A small relay's yoke closes the magnetic path from coil core to hinged armature. One each, 1,000,000 a year. In mm, x forward from the body's centre, y across, z up from the blade tips:

- Core: 3.5 tail at y=0, z=23.5, shoulder against x=-10.3; front of its pole x=5.4.
- Armature: rocks on an edge at x=5.4, z=33.5. Plate 14.4 wide, 1.0 thick; neck 10.6 wide, 2.0 high.
- Return spring: 0.45 wire, pulls 5.3 N forward at y=0, z=35.15. Cover wall behind: x=-12.3.
- Base: deck z=10.8; notches 2.2 wide at y=±6.7, floor z=9.9; M2 screw from below at x=-7.2; pilots x=-7.8 to -6.0, inner faces y=±2.3.
- Insulator: wings 15.5 apart, forward to x=-7.1.
- Lamp pillar: tenon 3.0 x 1.8 at x=-1.5, y=3.7.
- Load leads: centres y=±7.6 to ±7.9, x=-2.4 to 0.4.
- Flux: 0.26 T x 60 mm² = 15.6 µWb, before leakage.

Flux sets the sheet. Beside the window left by the spring lug, two strips 3.8 wide remain: 2 x 3.8 x 1.8 = 13.7 mm², and 15.6 / 13.7 = 1.1 T. Annealed iron still carries that, so I stamp 1.8 DC01, anneal it and zinc plate it. The hinge edge must share a plane with the pole, so the core is riveted with the pip on its pole and this edge on one flat anvil.

- The leg is 15.4 wide, to fit the insulator. The arm narrows to 13.0; at full width it would stand in the leads' lane.
- The lug is 1.8 wide and leans 8° forward, which leaves the hook 0.4 from the cover. Upright, the hook would hit it. At its root it sees 5.3 x 5.25 / 0.97 = 29 MPa.
- Ears 0.7 long, 10.8 apart, stop the armature sliding sideways.
- A 6.0 tongue bends forward onto the deck for screw and pilots. The slots beside it end 1.5 above its bend, and the outer feet drop into the notches.

The part in CadQuery (millimetres):

```python
"""Yoke."""

from math import pi
import cadquery as cq

EYE_D = 1.0
COIL_X = -7.2
DECK = 10.8
YOKE_X, YOKE_T, YOKE_W, YOKE_R, YOKE_TOP, WAIST_W = -12.1, 1.8, 15.4, 0.9, 33.5, 13.0
BEND_X, BEND_Z = YOKE_X + YOKE_T + YOKE_R, YOKE_TOP - YOKE_T - YOKE_R
BEND_AXIS, BEND_K = ((BEND_X, 0, BEND_Z), (BEND_X, 1, BEND_Z)), 0.38
BEND_L = pi / 2 * (YOKE_R + BEND_K * YOKE_T)
TONGUE_W, FOOT_W, FOOT_Z, ARCH_TOP, LUG_W, LUG_TOP, LEAN = 6.0, 2.0, 9.9, 15.0, 1.8, 36.7, 8
TONGUE_Z, TONGUE_END = DECK + YOKE_T + YOKE_R, COIL_X + TONGUE_W / 2
PILOT_X, PILOT_Y, PILOT_W = -7.8, 2.3, 1.8  # two pilots on the deck stand in notches of the tongue
SCREW_D = 2.0
POLE_X, AXIS_Z = 5.4, 23.5  # the core is riveted with its pip and the yoke's edge on one flat anvil, in this plane
NECK_W, EAR_L, HINGE_PLAY = 10.6, 0.7, 0.2
TAIL_D = 3.5
WING_X = -7.1
SWING = 2.4  # degrees that the armature opens: 0.42 at the pole
ARM_T = 1.0
ARM_W = 14.4
HORN_R = 0.5
HORN_Z = 0.8
HORN_EYE = -3.2
HINGE = cq.Location((POLE_X, 0, YOKE_TOP))
OPEN = HINGE * cq.Location((0, 0, 0), (0, 1, 0), -SWING)
SPRING_WIRE = 0.45
SPRING_Z = (OPEN * cq.Location((HORN_EYE - (EYE_D - SPRING_WIRE) / 2, 0, HORN_Z + HORN_R + ARM_T / 2))).toTuple()[0][2]
PILLAR_X = -1.5
PILLAR_Y = 3.7
TENON_L = 3.0


def level(z):
    return cq.Workplane("XY", origin=(0, 0, z))


def across(x):
    return cq.Workplane("YZ", origin=(x, 0, 0))


def mirrored(half):
    return half + [(-u, *rest) for u, *rest in reversed(half)]


def outline(corners):
    sketch = cq.Sketch().face(cq.Wire.makePolygon([cq.Vector(c[0], c[1], 0) for c in corners], close=True))
    for u, v, r in (c for c in corners if len(c) == 3):
        sketch.reset().vertices(cq.selectors.NearestToPointSelector((u, v, 0))).fillet(r)
    return sketch.reset()


def bend(z, y, w, angle, way=1):
    strip = level(z).moveTo(YOKE_X + YOKE_T / 2, y).rect(YOKE_T, w)
    return strip.revolve(angle, (BEND_X, 0), (BEND_X, way))


RELIEF_Y, RELIEF_Z = LUG_W / 2 + YOKE_T, BEND_Z - 0.9  # the reliefs reach past the bend
WINDOW_X = BEND_X + LUG_TOP + YOKE_T - BEND_Z - BEND_L
YOKE_TONGUE = [(TONGUE_W / 2, PILOT_X + PILOT_W), (PILOT_Y, PILOT_X + PILOT_W), (PILOT_Y, PILOT_X), (TONGUE_W / 2, PILOT_X)]
YOKE_LEG = [(TONGUE_W / 2, TONGUE_Z), (TONGUE_W / 2, ARCH_TOP, 1.3), (YOKE_W / 2 - FOOT_W, ARCH_TOP, 1.3),
            (YOKE_W / 2 - FOOT_W, FOOT_Z, 0.3), (YOKE_W / 2, FOOT_Z, 0.3)]
YOKE_RELIEF = [(RELIEF_Y, RELIEF_Z, 0.85), (LUG_W / 2, RELIEF_Z, 0.85)]
YOKE_LUG = [(LUG_W / 2, BEND_Z), (LUG_W / 2, SPRING_Z - 0.7), (LUG_W / 2 - 0.35, SPRING_Z, 0.4), (LUG_W / 2, SPRING_Z + 0.7), (LUG_W / 2, LUG_TOP, 0.6)]
YOKE_ARM = [(YOKE_W / 2, WING_X, 0.4), (WAIST_W / 2, WING_X, 0.7), (WAIST_W / 2, 2.6, 0.9), (ARM_W / 2, 3.3, 0.9),
            (ARM_W / 2, POLE_X + EAR_L), ((NECK_W + HINGE_PLAY) / 2, POLE_X + EAR_L), ((NECK_W + HINGE_PLAY) / 2, POLE_X)]
YOKE_SLIT = [(YOKE_T / 2, POLE_X), (YOKE_T / 2, WINDOW_X), (RELIEF_Y, WINDOW_X, 1.7)]  # each half of the arm is bent by itself

z = YOKE_TOP - YOKE_T
leg = YOKE_LEG + [(YOKE_W / 2, BEND_Z), (RELIEF_Y, BEND_Z)] + YOKE_RELIEF + YOKE_LUG[:1]
yoke = across(YOKE_X).placeSketch(outline(mirrored(leg))).extrude(YOKE_T)
arm = [(RELIEF_Y, BEND_X), (YOKE_W / 2, BEND_X)] + YOKE_ARM + YOKE_SLIT
for s in (-1, 1):
    yoke = yoke.union(bend(BEND_Z, s * (RELIEF_Y + YOKE_W / 2) / 2, YOKE_W / 2 - RELIEF_Y, 90))
    yoke = yoke.union(level(z).placeSketch(outline([(v, s * u, *r) for u, v, *r in arm])).extrude(YOKE_T))

# The lug leans forward, so that the spring's hook clears the cover
root = BEND_L * LEAN / 90
lug = outline(mirrored(YOKE_LUG[:1] + [(u, v - root, *r) for u, v, *r in YOKE_LUG[1:]]))
yoke = yoke.union(bend(BEND_Z, 0, LUG_W, LEAN))
yoke = yoke.union(across(YOKE_X).placeSketch(lug).extrude(YOKE_T).rotate(*BEND_AXIS, LEAN))

# The tongue is bent forward onto the deck and screwed down
yoke = yoke.union(bend(TONGUE_Z, 0, TONGUE_W, 90, way=-1))
tongue = mirrored([(TONGUE_W / 2, TONGUE_END), *YOKE_TONGUE, (TONGUE_W / 2, BEND_X)])
yoke = yoke.union(level(DECK).polyline([(v, u) for u, v in tongue]).close().extrude(YOKE_T))
yoke = yoke.cut(level(DECK).moveTo(COIL_X, 0).circle(SCREW_D / 2).extrude(YOKE_T))
yoke = yoke.cut(across(YOKE_X).moveTo(0, AXIS_Z).circle(TAIL_D / 2).extrude(YOKE_T))
yoke = yoke.cut(level(z).moveTo(PILLAR_X, PILLAR_Y).rect(TENON_L, YOKE_T).extrude(YOKE_T).edges("|Z").fillet(0.5))

result = yoke
```
